Painters fill a robot's putty barrel through a small steel lid, usually in gloves that are caked with putty. The lid needs something to lift it by.

- The lid is flat, 246 long and 114 wide, of 1.5 mm sheet, and hinged along one long side.
- The grip's centreline runs parallel to the other long side, 14 in from that edge and 92 from the hinge pin.
- Two friction hinges resist with 1.5 N m each; the lid weighs about 0.35 kg.
- Fingers must get under the grip from either side, and no pocket may collect putty.
- The lid's upper face is free; nothing may pass through it into the barrel.
- Yearly need: 100.

A bent rod has no pockets and wipes clean, and its feet can be welded to the lid without a hole into the barrel. It is 6.35 mm S235 bar, bent cold in one plane.

Opening takes 3 N m/0.092 m = 33 N plus about 2 N for the lid's weight. If 35 N pulls at mid-span, with 118 mm between the feet, the moment is about 1030 N mm; on a section of 25 mm³ that is 41 MPa.

The bar stands 15 mm clear of the lid, enough for gloved fingertips to hook under. The legs splay at 45°, so each bend turns only 45° and putty finds no square corner. All four bends have a 10 mm centreline radius, so one tool setting serves.

The feet run outward to 146 mm overall, which leaves 50 mm of lid at each end. About 10 mm of each foot lies straight on the sheet for its weld.

CAD program (build123d, mm):

```python
"""Lid handle."""

from build123d import *

HANDLE_TOP = 88
HANDLE_RISE = 15
HANDLE_FOOT = 14
HANDLE_D = 6.35
HANDLE_R = 10
X = Vector(1, 0, 0)

top, low = HANDLE_TOP / 2, HANDLE_D / 2
half = [(top, low + HANDLE_RISE), (top + HANDLE_RISE, low), (top + HANDLE_RISE + HANDLE_FOOT, low)]
with BuildPart() as handle:
    with BuildLine(Plane.XZ) as path:
        FilletPolyline(*((-x, z) for x, z in half[::-1]), *half, radius=HANDLE_R)
    with BuildSketch(Plane((-half[-1][0], 0, low), z_dir=X)):
        Circle(HANDLE_D / 2)
    sweep(path=path.line)

result = handle.part
```
